Our simulator base has three arms at 120°. This part joins two neighbouring arms and closes the side between them. We need 36 a year.

Datum: base centre, z from the floor.
- Outer face at y = −335.
- At each end, the inner face of an arm's wall crosses that face at x = ±344 and runs 30° outward. It has M8 holes 23.4 mm beyond the crossing, at z = 193, 266, 323 and 455.
- A bottom plate meets it at z = 156, covers at z = 486. Both need M5 threads along y = −313: below at x = 0, ±73, ±222, ±275; above at 0, ±73, ±177, ±262.
- A servo driver hangs inside on M6 screws at x = ±203, z = 215 and 273. Its case ends at z = 306, its plugs at 316; hot resistors above it need air.

Each foot pushes up with 3 kN, 377 mm beyond the M8 holes. Dry indoor use.

The part needs faces in three directions: toward the arms, the bottom plate and the covers. One folded sheet gives them all without welding, so I laser-cut 4.76 mm mild steel and bend it.

A tab at each end turns 30° outward and lies flat on the arm's wall. One foot asks for 3 kN × 0.377 m = 1.13 kN m, shared by two tabs. Over the 262 mm between the outermost bolts that is about 2.2 kN. Bearing on the sheet is 2,200 / (8 × 4.76) = 58 MPa.

The top and bottom flanges are 42 mm wide and stiffen the web. At 4.76 mm they are thick enough to tap M5 directly. They stop short of the tabs, with reliefs between, so that the bends don't tear each other.

Three triangular windows above the driver let the heat out. The slanting strips between them still brace the web. Their corners have 8 mm radii.

CAD program (FreeCAD, mm):

```python
"""Side plate."""

import math
import FreeCAD as App
import Part
from FreeCAD import Vector

ARM_ANGLES = (330, 90, 210)
SHEET = 4.76
BEND_R = 5
APOTHEM, CHASSIS_BOTTOM, CHASSIS_TOP = 335, 156, 486
ARM_HALF = 118
TAB_ANGLE, TAB_LENGTH = 30, 42
CORNER_X = 2 * (APOTHEM * math.cos(math.radians(TAB_ANGLE)) - ARM_HALF)
FLANGE_HALF, FLANGE_WIDTH, RELIEF_WIDTH, RELIEF_DEPTH = 290, 42, 5, 13
FLANGE_SCREW_Y = 22 - APOTHEM
LATTICE_SCREW_X, CORNER_SCREW_X, BOTTOM_SCREW_X = (-73, 0, 73), (177, 262), (-275, -222, -73, 0, 73, 222, 275)
TAB_SCREW_R, TAB_SCREW_Z = 489, (193, 266, 323, 455)
WINDOW_PITCH, WINDOW_HALF, WINDOW_LOW, WINDOW_HIGH, WINDOW_R = 161, 82, 322, 462, 8
DRIVER_SCREWS = [(x, z) for x in (-203, 203) for z in (215, 273)]
CLEAR = {3: 3.4, 4: 4.5, 5: 5.5, 6: 6.6, 8: 9, 10: 11, 12: 13.5, 16: 17, 20: 21}


def polar(radius, degrees):
    return radius * math.cos(math.radians(degrees)), radius * math.sin(math.radians(degrees))


def outline(corners, placement, radius=0):
    """A polygon through (x, y) or (x, y, corner radius)."""
    points, ends, edges = [Vector(c[0], c[1], 0) for c in corners], [], []
    for before, p, after, corner in zip([points[-1], *points], points, [*points[1:], points[0]], corners):
        r, a, b = corner[2] if len(corner) > 2 else radius, (before - p).normalize(), (after - p).normalize()
        half = math.acos(a.dot(b)) / 2
        start, end = p + a * (r / math.tan(half)), p + b * (r / math.tan(half))
        if ends:
            edges.append(Part.LineSegment(ends[-1][1], start).toShape())
        if r:
            middle = p + (a + b).normalize() * (r / math.sin(half) - r)
            edges.append(Part.Arc(start, middle, end).toShape())
        ends.append((start, end))
    edges.append(Part.LineSegment(ends[-1][1], ends[0][0]).toShape())
    face = Part.Face(Part.Wire(edges))
    return face.transformed(placement.toMatrix())


def bent(path, thickness, placement, radius=BEND_R):
    """The section of a bent sheet: one face follows the path, the metal lies on its left."""
    points = [Vector(x, y, 0) for x, y in path]
    ways = [(b - a).normalize() for a, b in zip(points, points[1:])]
    near, far = [], []
    for p, a, b in zip(points, [ways[0], *ways], [*ways, ways[-1]]):
        turn, q = a.cross(b).z, p + Vector(0, 0, 1).cross(a + b) * (thickness / (1 + a.dot(b)))
        radii = (0, 0) if abs(turn) < 1e-6 else (radius + thickness, radius) if turn > 0 else (radius, radius + thickness)
        near.append((p.x, p.y, radii[0]))
        far.append((q.x, q.y, radii[1]))
    return outline(near + far[::-1], placement)


def side_windows():
    middle = [(-WINDOW_HALF, WINDOW_HIGH - 8), (0, WINDOW_LOW - 8), (WINDOW_HALF, WINDOW_HIGH - 8)]
    outer = [[(x - WINDOW_HALF, WINDOW_LOW), (x + WINDOW_HALF, WINDOW_LOW), (x, WINDOW_HIGH)] for x in (-WINDOW_PITCH, WINDOW_PITCH)]
    return [middle, *outer]


def hole(diameter, point, way):
    """A drill through the sheet whose outer face holds the point; way leads into the metal."""
    return Part.makeCylinder(diameter / 2, 3 * SHEET, point - way * SHEET, way)


def tab_screws(angle, side, y):
    turn = App.Rotation(Vector(0, 0, 1), angle)
    way = turn.multVec(Vector(0, -side, 0))
    return [hole(CLEAR[8], turn.multVec(Vector(TAB_SCREW_R, side * y, z)), way) for z in TAB_SCREW_Z]


reach, out = polar(TAB_LENGTH, TAB_ANGLE)
web = [(-CORNER_X - reach, -APOTHEM - out), (-CORNER_X, -APOTHEM), (CORNER_X, -APOTHEM), (CORNER_X + reach, -APOTHEM - out)]
channel = [(FLANGE_WIDTH - APOTHEM, CHASSIS_TOP), (-APOTHEM, CHASSIS_TOP), (-APOTHEM, CHASSIS_BOTTOM), (FLANGE_WIDTH - APOTHEM, CHASSIS_BOTTOM)]
face = App.Placement(Vector(0, -APOTHEM, 0), App.Rotation(Vector(1, 0, 0), 90))
floor = App.Placement(Vector(0, 0, CHASSIS_BOTTOM), App.Rotation())
# x runs along y, y runs along z
across = App.Placement(Vector(-FLANGE_HALF, 0, 0), App.Rotation(Vector(1, 1, 1), 120))

plate = bent(web, SHEET, floor).extrude(Vector(0, 0, CHASSIS_TOP - CHASSIS_BOTTOM))
half_width = FLANGE_HALF + RELIEF_WIDTH
reliefs = [
    Part.makeBox(2 * half_width, SHEET, 2 * RELIEF_DEPTH, Vector(-half_width, -APOTHEM, z - RELIEF_DEPTH))
    for z in (CHASSIS_TOP, CHASSIS_BOTTOM)
]
plate = plate.cut(reliefs)
plate = plate.fuse(bent(channel, SHEET, across).extrude(Vector(2 * FLANGE_HALF, 0, 0))).removeSplitter()

cuts = [outline(window, face, WINDOW_R).extrude(Vector(0, SHEET, 0)) for window in side_windows()]
cuts += [hole(CLEAR[6], Vector(x, -APOTHEM, z), Vector(0, 1, 0)) for x, z in DRIVER_SCREWS]
top = [*LATTICE_SCREW_X, *[s * x for s in (-1, 1) for x in CORNER_SCREW_X]]
cuts += [hole(5, Vector(x, FLANGE_SCREW_Y, CHASSIS_TOP), Vector(0, 0, -1)) for x in top]
cuts += [hole(5, Vector(x, FLANGE_SCREW_Y, CHASSIS_BOTTOM), Vector(0, 0, 1)) for x in BOTTOM_SCREW_X]
cuts += [*tab_screws(ARM_ANGLES[0], -1, ARM_HALF), *tab_screws(ARM_ANGLES[2], 1, ARM_HALF)]

result = plate.cut(cuts).removeSplitter()
Part.show(result)
```
